Covers a humanoid robot's neck and carries three small cameras.
- Datum: the neck's turning axis, at the upper face of the torso's top plate.
- Fixing points: two M3 threads in that plate, 52 mm to either side and 47 mm behind the axis.
- Inside stands a column 53 mm across and 81 mm high. A 3.5 mm camera lead with a moulded plug must pass beside it.
- Around it, the torso's shells leave a neckline, seen from the front: 60 mm to either side at 17 mm below the plate, 24 mm corners, widening to 96 mm at 66 mm above.
- Above, the head turns 60° and nods 30° each way, the nod about an axis 131 mm above the plate. Its opening leaves 51 mm to either side. Its chin's lower edge hangs 74 mm ahead of the turning axis and 89 mm above the plate. Height limit: 100 mm.
- Cameras: 13 mm across, 10 mm long, lead at the back, looking forward. Centres 1 mm below the plate's face; fronts 91 mm ahead on the middle line, and 89 mm ahead at 52 mm to either side.
- It goes on from above, before the head. Black; 20 a year.

One sleeve does both jobs: broad at the shoulders, where the cameras sit, and narrow at the neck. A double-curved shell with camera seats inside suits sintered PA12, painted black, with a 2.2 mm wall.

Its lower outline follows the neckline 0.6 mm inside it, as an even seam. The top ends 98 mm above the plate and within about 45 mm of the axis, so the head's opening clears it by some 6 mm as it turns. The chin sets the neck's width: turned 60° and nodded 30° forward at once, the head brings it to 41 mm from the axis, 59 mm above the plate. A neck 47 mm to either side would stand 44 mm out in that direction, and be struck by some 3 mm. At 40 mm to either side it stands 39 mm out, and the chin clears it by nearly 2 mm. The lead's plug passes behind the column, where the neck leaves 18 mm; at the column's sides it leaves 11 mm.

Each camera is bonded into a 17 mm boss, bored 13.4 mm and 10 mm deep, with a 6 mm hole behind for its lead. Sintering holds only 0.2 to 0.3 mm, so a closer bore of 13.05 mm might not let a 13 mm camera in. This one leaves it at least 0.1 mm; the glue fills the play.

Two 10 mm bosses stand on the plate. Their screws clamp a 3 mm floor and are reached from above through the sloping shoulder. The front has no screw of its own. Two grooves 0.8 mm deep line the surface.

CAD program (FreeCAD, mm):

```python
"""Collar, drawn where it stands on the robot: z = 0 is the floor and -y is forward. The brief's datum lies at (0, 5, 1414)."""

import math
import FreeCAD as App
import Part
from FreeCAD import Vector

Y = Vector(0, 1, 0)
Z = Vector(0, 0, 1)

NECK_Y = 5
SIDES = {1: "left", -1: "right"}
CLEARANCE, COUNTERBORE = 3.4, 6.5  # for M3
WALL = 2.2
SEAM = 0.6
BOSS_D, BOSS_FLOOR = 10, 3  # screw bosses of the covers, for M3
RELIEF = 0.8  # the depth of the grooves
FAR = 400  # past any piece
COLLAR = ((1392, 96, -90, 98, 3.6), (1428, 94, -77, 88, 3.6), (1440, 90, -64, 75, 3.2), (1453, 74, -49, 63, 2.6), (1461, 55, -38, 56, 2.2),
          (1474, 40, -29, 52, 2), (1500, 40, -28, 52, 2), (1514, 40, -28, 49, 2))  # the neck's sides clear the chin of the turned and nodding head
LENS_PLAY = 0.4  # sintering holds only 0.2 to 0.3; the glue fills the play
CAGE_TOP = 1408
TOP_THICK = 6
NECKLINE = ((60, 1397, 24), (96, 1480))
COLLAR_HOLES = [Vector(side * 52, 52, CAGE_TOP + TOP_THICK) for side in SIDES]
COLLAR_SEAM = (1431, 1432.2)
NECK_SEAM = (1492, 1493.2)
COLLAR_TOP = 1512  # inside the head
LENSES, LENS_Z, LENS = ((0, -86), (-52, -84), (52, -84)), 1413, (13, 10)


def rods(places, diameter, start, end, way=Z):
    """Cylinders along way, from start to end as measured from each place."""
    return [Part.makeCylinder(diameter / 2, end - start, at + way * start, way) for at in places]


def spline(points, start, end):
    """The cubic spline through points at the parameters 0, 1, 2 and so on, with the derivatives start and end at its ends."""
    last = len(points) - 1
    folds = [(points[0] + start * (1 / 3), 0.0)]
    for k in range(1, last):
        a = 1 / 4 if k == 1 else 1 / 6
        c = 1 / 4 if k == last - 1 else 1 / 6
        before, share = folds[-1]
        pivot = 1 - a - c - a * share
        folds.append(((points[k] - before * a) * (1 / pivot), c / pivot))
    poles = [points[-1], points[-1] - end * (1 / 3)]
    for pole, share in folds[::-1]:
        poles.append(pole - poles[-1] * share)
    poles.append(points[0])
    curve = Part.BSplineCurve()
    curve.buildFromPolesMultsKnots(poles[::-1], [4] + [1] * (last - 1) + [4], [float(k) for k in range(last + 1)], False, 3)
    return curve.toShape()


def section(z, x0, x1, y0, y1, fullness, widest):
    x, half, edges = (x0 + x1) / 2, (x1 - x0) / 2, []
    for deep in (y1 - widest, y0 - widest):
        turns = [k * math.pi / 400 for k in range(401)]
        fine = [Vector(x + half * math.copysign(abs(math.cos(t)) ** (2 / fullness), math.cos(t)),
                       widest + deep * (abs(math.sin(t)) ** (2 / fullness) if 0 < k < 400 else 0), z) for k, t in enumerate(turns)]
        run = [0.0]
        for a, b in zip(fine, fine[1:]):
            run.append(run[-1] + (b - a).Length)
        points, i = [fine[0]], 0
        for k in range(1, 12):
            s = run[-1] * k / 12
            while run[i + 1] <= s:
                i += 1
            points.append(fine[i] + (fine[i + 1] - fine[i]) * ((s - run[i]) / (run[i + 1] - run[i])))
        points.append(fine[-1])
        way = Y * math.copysign(run[-1] / 12, deep)
        edges.append(spline(points, way, way * -1))
    return Part.Wire(edges)


def even_rows(rows):
    """Rows at even steps, on curves that pass through the given ones and never overshoot them."""
    steps = [math.hypot(b[0] - a[0], max(abs(v - u) for u, v in zip(a[1:5], b[1:5]))) for a, b in zip(rows, rows[1:])]
    rates = [[(v - u) / h for u, v in zip(a, b)] for a, b, h in zip(rows, rows[1:], steps)]
    slopes = [rates[0], *([2 * p * q / (p + q) if p * q > 0 else 0 for p, q in zip(a, b)] for a, b in zip(rates, rates[1:])), rates[-1]]
    out, count = [], min(max(round(sum(steps) / 15), 16), 40)
    for i in range(count):
        s, k = i * sum(steps) / (count - 1), 0
        while k < len(steps) - 1 and s > steps[k]:
            s, k = s - steps[k], k + 1
        t, h = s / steps[k], steps[k]
        out.append([(1 + 2 * t) * (1 - t) ** 2 * a + t * (1 - t) ** 2 * h * p + t * t * (3 - 2 * t) * b + t * t * (t - 1) * h * q
                    for a, b, p, q in zip(rows[k], rows[k + 1], slopes[k], slopes[k + 1])])
    return out


def skin(rows, wall=0.0, widest=0):
    """The solid through the rows, or what lies wall inside it (outside, if negative). Both ends are open."""
    rows, inner = even_rows(rows), []
    for k, row in enumerate(rows):
        a, b = rows[max(k - 1, 0)], rows[min(k + 1, len(rows) - 1)]
        leans = [math.atan2((b[i] - a[i]) * (1 if i % 2 else -1), b[0] - a[0]) for i in range(1, 5)]
        steep = max(leans, key=abs)
        sink = wall * math.sin(steep)
        inset = [(wall - sink * math.sin(lean)) / math.cos(lean) for lean in leans]
        inner.append([row[0] - sink, *(row[i] + inset[i - 1] * (1 if i % 2 else -1) for i in range(1, 5)), row[5]])
    inner[0][0] = rows[0][0] - wall / 2
    inner[-1][0] = rows[-1][0] + wall / 2
    return Part.makeLoft([section(*row, widest) for row in inner], True, False, False, 8)


def mirror_rows(*rows):
    """Rows (z, half width, y0, y1, fullness) of a body that is alike on both sides."""
    return tuple((z, -half, half, *rest) for z, half, *rest in rows)


def neckline(grow=0.0):
    """The block above the neckline, up to the collar's top."""
    (x, z, radius), (top_x, top_z) = NECKLINE
    x, z, radius, top_x = x + grow, z - grow, radius + grow, top_x + grow
    corners = [(x, z), (top_x, top_z), (top_x, COLLAR_TOP), (-top_x, COLLAR_TOP), (-top_x, top_z), (-x, z), (x, z)]
    face = Part.Face(Part.makePolygon([Vector(u, -FAR, v) for u, v in corners]))
    block = face.extrude(Y * (2 * FAR))
    lower = [e for e in block.Edges if abs(e.CenterOfMass.z - z) < 0.01 and abs(abs(e.CenterOfMass.x) - x) < 0.01]
    return block.makeFillet(radius, lower)


def level(low, high, back=FAR):
    return Part.makeBox(2 * FAR, FAR + back, high - low, Vector(-FAR, -FAR, low))


rows = mirror_rows(*COLLAR)

# A wall between two skins, with a boss from each screw hole out to the wall
room = skin(rows, WALL, NECK_Y).cut(rods(COLLAR_HOLES, BOSS_D, 0, FAR))
sleeve = skin(rows, 0.0, NECK_Y).common(neckline(-SEAM)).cut(room)

# Grooves
core = skin(rows, RELIEF, NECK_Y)
sleeve = sleeve.cut(level(*COLLAR_SEAM, NECK_Y - SEAM / 2).cut(core))  # in front only, above the cameras
sleeve = sleeve.cut(level(*NECK_SEAM).cut(core))

# Lens seats
lens_seats = [Vector(x, y, LENS_Z) for x, y in LENSES]
forward = Vector(0, -1, 0)
sleeve = sleeve.fuse(rods(lens_seats, LENS[0] + 4, -LENS[1] - 1.5, 0, forward)).removeSplitter()
sleeve = sleeve.cut(rods(lens_seats, LENS[0] + LENS_PLAY, -LENS[1], 10, forward))
sleeve = sleeve.cut(rods(lens_seats, 6, -2 * LENS[1], 0, forward))

# Screw holes, counterbored down to the floor of the bosses
sleeve = sleeve.cut(rods(COLLAR_HOLES, CLEARANCE, 0, FAR))
sleeve = sleeve.cut(rods(COLLAR_HOLES, COUNTERBORE, BOSS_FLOOR, FAR))

result = sleeve.removeSplitter()
Part.show(result)
```
